On the back of each joint drive in a walking robot, a bearing bush for a bracket's second arm has to be centred and held at the right height. This part does that. Heights are from the drive's rear face, in mm.

- Drive: a pilot hole 8.0 across and 1 deep, with a 0.25 bevel at its mouth and an M3 thread in its middle. The flat face round it is 18.4 across.
- Bush: 7.95 across; its end must stand at 0.9, clamped by an M3 screw.
- The bracket's arm ends up with its inner face at 2.0. Before the bush goes in, the rigid arm is slid sideways across this part.
- The part must stay on the drive by itself while the bracket is fitted.
- Load: 25 N radial through the bush.
- 5,400 a year.

To stay put on its own, the washer has a spigot of 8.08 mm that presses into the 8 mm pilot. Acetal gives enough for that 0.08 mm. It is moulded, as 5,400 a year justify a small tool, and parted at the face that lies on the drive.

Its flange is 1.6 mm thick, which leaves the arm 0.4 mm. A bevel round the rim, 1 mm wide and 0.5 mm high, leads the arm's edge over it.

The upper side has a recess 8.1 mm across and 0.7 mm deep. It centres the bush and sets its end at 0.9 mm. The screw passes a 3.2 mm bore.

Between the bevels, the spigot bears on the pilot over about 0.45 mm of height. If it took the 25 N alone, without friction under the screw, that would be 25 / (8 × 0.45) = 7 MPa.

The model, in build123d:

```python
"""Idler washer."""

from build123d import *

BOSS_Z = 19
HORN_Z = 21
BUSH_PILOT = 0.7
BUSH_BORE = 3.2
PILOT_H = 1
SPIGOT_D = 8.08
BUSH_SEAT_D = 8.1
FLANGE_D = 13.5
END_PLAY = 0.4
WASHER_T = HORN_Z - BOSS_Z - END_PLAY

taper, lead, floor = 0.05, 0.3, WASHER_T - BUSH_PILOT
with BuildPart() as washer:
    with BuildSketch(Plane.XZ) as section:  # the bevel on its rim leads the bracket's arm over it
        Polygon((BUSH_BORE / 2, -PILOT_H), (SPIGOT_D / 2 - lead, -PILOT_H), (SPIGOT_D / 2, lead - PILOT_H), (SPIGOT_D / 2, 0), (FLANGE_D / 2, 0),
                (FLANGE_D / 2 - taper, WASHER_T - 0.5), (FLANGE_D / 2 - 1, WASHER_T), (BUSH_SEAT_D / 2 + taper, WASHER_T), (BUSH_SEAT_D / 2, floor),
                (BUSH_BORE / 2 + taper, floor), align=None)
        fillet([section.vertices().sort_by_distance(corner)[0] for corner in ((SPIGOT_D / 2, 0), (BUSH_SEAT_D / 2, floor))], 0.25)
    revolve(axis=Axis.Z)

result = washer.part
```
